Two square aluminium tubes slide in each other by 200 mm, and this pad guides them at one corner. Datum: the middle of the inner tube's corner face, which is cut back 9 mm at 45° and so 12.7 mm wide.

The outer tube's bore runs parallel, 2.12 mm away at the corner and 1.5 mm at the flats. In its corner is a 6 mm hole, at least 3.2 mm deep, level with the datum and 7.5 mm above the tube's end. The pad stays with this tube. Steel rings round the hole, 12 mm across, 0.5 mm thick as a rule and 1.2 mm at most, take up scatter; aim for 0.03 mm of play.

M4 set screws come through the outer tube 20 mm along each flat from the corner face, 1.5 mm above the datum. They take up wear, and must never touch the inner tube.

The worst push is 2,340 N. Quantity: 24,000 a year.

Sliding dry on anodised aluminium, in 24,000 pieces a year, points to moulded acetal.

The land fills what the gap leaves: 2.12 − 0.5 − 0.03 = 1.59 mm thick. It is 15 mm high, which uses all 7.5 mm down to the tube's end. Both ends are bevelled 0.5 mm deep over 1.5 mm so the tube can enter. That leaves 12.7 × 12 mm, and 2,340 N makes 15 MPa there. On the steel ring behind, with 85 mm², it makes 28 MPa.

Two wings run along the flats for 24 mm, so each reaches 4 mm past its set screw's centre and the tip always lands on plastic. They are 1 mm thick in a 1.5 mm gap, which leaves the screws something to take up.

A peg on the back carries the drag. It is 6.1 mm across for a press fit in the 6 mm hole, with a 3 mm bore so that it can give. At 3.1 mm long it does not bottom even without a ring.

CAD program (CadQuery, mm):

```python
"""Guide pad. The origin is the datum; z points outward, to the outer tube's corner, and y up along the tubes."""

import math
import cadquery as cq

LEAD_IN = 0.5
OUTER = 113
MIDDLE = 104
CORNER = 9
WALL = 3
FACE_GAP = (OUTER - MIDDLE) / 2 - WALL
CORNER_GAP = FACE_GAP * math.sqrt(2)
GUIDE_SHIM = dict(bore=6, outside=12, t=0.5)  # DIN 988; each pair of corners is gauged and gets 0 to 1.2 of rings, in steps of 0.05
GUIDE_PLAY = 0.03  # at most, after shimming
GUIDE_H, GUIDE_BEVEL, BEVEL_L = 15, 0.5, 1.5
WING_T = 1
PEG_HOLE = 6
PEG_GRIP, PEG_L, PEG_CORE = 0.1, 3.1, 3
PAD_SCREWS = 46  # between the two screws of an outer face; each presses one wing of a pad on the next tube, and takes up its wear
PAD_WING_PAST = 4
PAD_WING = MIDDLE / 2 - CORNER - PAD_SCREWS / 2 + PAD_WING_PAST


def corner_line(land, wing, reach):
    """A line (across, outward) round a tube's corner: land off the cut-back face, wing off the two flats, and so far along them."""
    half, tip = CORNER / math.sqrt(2), (CORNER + reach) / math.sqrt(2)
    knee = half + wing * math.sqrt(2) - land
    return [(-tip, land + knee - tip), (-knee, land), (knee, land), (tip, land + knee - tip)]


PAD_FACE = corner_line(GUIDE_PLAY, 0, PAD_WING)
PAD_BACK = corner_line(CORNER_GAP - GUIDE_SHIM["t"], WING_T, PAD_WING)
face = PAD_FACE
back = PAD_BACK

seat = back[1][1]
lead_in = [
    cq.Vector((x0 + x1) / 2, y, (z0 + z1) / 2)
    for y in (-GUIDE_H / 2, GUIDE_H / 2)
    for (x0, z0), (x1, z1) in zip(face, face[1:])
]
guide = (
    cq.Workplane("XZ", origin=(0, GUIDE_H / 2, 0))
    .polyline(face + back[::-1])
    .close()
    .extrude(GUIDE_H)
    .edges()
    .filter(lambda e: any((e.Center() - middle).Length < 1e-4 for middle in lead_in))
    .chamfer(BEVEL_L, GUIDE_BEVEL)
)

peg = (
    cq.Workplane("XY", origin=(0, 0, seat))
    .circle((PEG_HOLE + PEG_GRIP) / 2)
    .circle(PEG_CORE / 2)
    .extrude(PEG_L)
    .faces(">Z")
    .edges(cq.selectors.RadiusNthSelector(-1))
    .chamfer(LEAD_IN)
)

result = guide.union(peg)
```
